A brick-built toy rover and its trailer need a flat tie piece, two studs by six.
- Under the trailer it joins six rows of bricks lying side by side. Under the tractor it carries a gearmotor and two spacer plates.
- All of these press on from above. Their sockets fit studs 4.9 mm across and 1.7 mm high, on an 8.0 mm grid of 2 x 6.
- Its own underside must press onto the same studs, because children rebuild.
- Height between seating faces is 3.2 mm, the system's plate height. Neighbours fill the adjoining grid cells.
- Load: 0.5 N of cargo, and repeated pressing and pulling by hand.
- Indoor use, 60,000 a year.

The load is trivial; the grip decides the design. ABS, injection moulded, is stiff and holds a fit of hundredths of a millimetre over many pressings.

The outline is 47.8 x 15.8 mm, 0.1 mm inside its grid cells on each side, so neighbours never jam. Below is a room 2.0 mm deep for the 1.7 mm studs, which leaves a 1.2 mm roof. The outer walls are 1.2 mm too, so they cool evenly with the roof. The solid studs don't: with the roof under them they are 2.9 mm thick, cool last and shrink more. Their 4.9 mm must be measured on the first mouldings, and the mould corrected to it.

Studs are gripped on lines, not all round: by 0.8 mm wide ribs on the walls, and by five tubes 6.43 mm across between the rows. The interference is 0.02 mm, and the mould can be corrected at those few lines. I estimate 4 N a stud, to be tested.

The studs on top have a 0.3 mm bevel as a lead-in. The sides have 0.6 degrees of draft. Everything draws in one direction, so a plain two-plate mould parted at the underside will do.

CAD program (CadQuery, mm):

```python
"""Plate 2x6."""

import math
import cadquery as cq

NX, NY = 6, 2  # studs
PITCH = 8.0
PLAY = 0.1  # a piece stands this far inside its grid cell
PLATE = 3.2
STUD_D, STUD_H = 4.9, 1.7
GRIP = 0.02  # interference of a stud between its line contacts, about 4 N a stud; the moulds are lapped to it
SOCKET_D = STUD_D - GRIP
SOCKET_H = 2.0  # room for a stud under a plate
PLATE_WALL, PLATE_RIB = 1.2, 0.8  # a rib on the wall meets each stud
TUBE_D = PITCH * math.sqrt(2) - SOCKET_D
TUBE_BORE = 4.4
LEAD_IN = 0.3
DRAFT = 0.6  # on walls over 3 mm, which stand square on the bricks


def span(studs):
    return studs * PITCH - 2 * PLAY


def underside(nx, ny):
    """The room under a plate: its ribs and tubes grip the studs below."""
    size = ((nx - 1) * PITCH + SOCKET_D, (ny - 1) * PITCH + SOCKET_D)
    long_side_ribs = (
        cq.Workplane("XY")
        .rarray(PITCH, size[1] + PLATE_WALL, nx, 2)
        .rect(PLATE_RIB, PLATE_WALL)
        .extrude(SOCKET_H)
    )
    end_ribs = (
        cq.Workplane("XY")
        .rarray(size[0] + PLATE_WALL, PITCH, 2, ny)
        .rect(PLATE_WALL, PLATE_RIB)
        .extrude(SOCKET_H)
    )
    tubes = (
        cq.Workplane("XY")
        .rarray(PITCH, PITCH, nx - 1, ny - 1)
        .circle(TUBE_D / 2)
        .circle(TUBE_BORE / 2)
        .extrude(SOCKET_H)
    )
    return (
        cq.Workplane("XY")
        .rect(span(nx) - 2 * PLATE_WALL, span(ny) - 2 * PLATE_WALL)
        .extrude(SOCKET_H)
        .cut(long_side_ribs)
        .cut(end_ribs)
        .cut(tubes)
    )


def plate(nx, ny):
    studs = (
        cq.Workplane("XY", origin=(0, 0, PLATE))
        .rarray(PITCH, PITCH, nx, ny)
        .circle(STUD_D / 2)
        .extrude(STUD_H)
    )
    return (
        cq.Workplane("XY")
        .rect(span(nx), span(ny))
        .extrude(PLATE, taper=DRAFT)
        .cut(underside(nx, ny))
        .union(studs)
        .faces(">Z")
        .edges()
        .chamfer(LEAD_IN)
    )


result = plate(NX, NY)
```
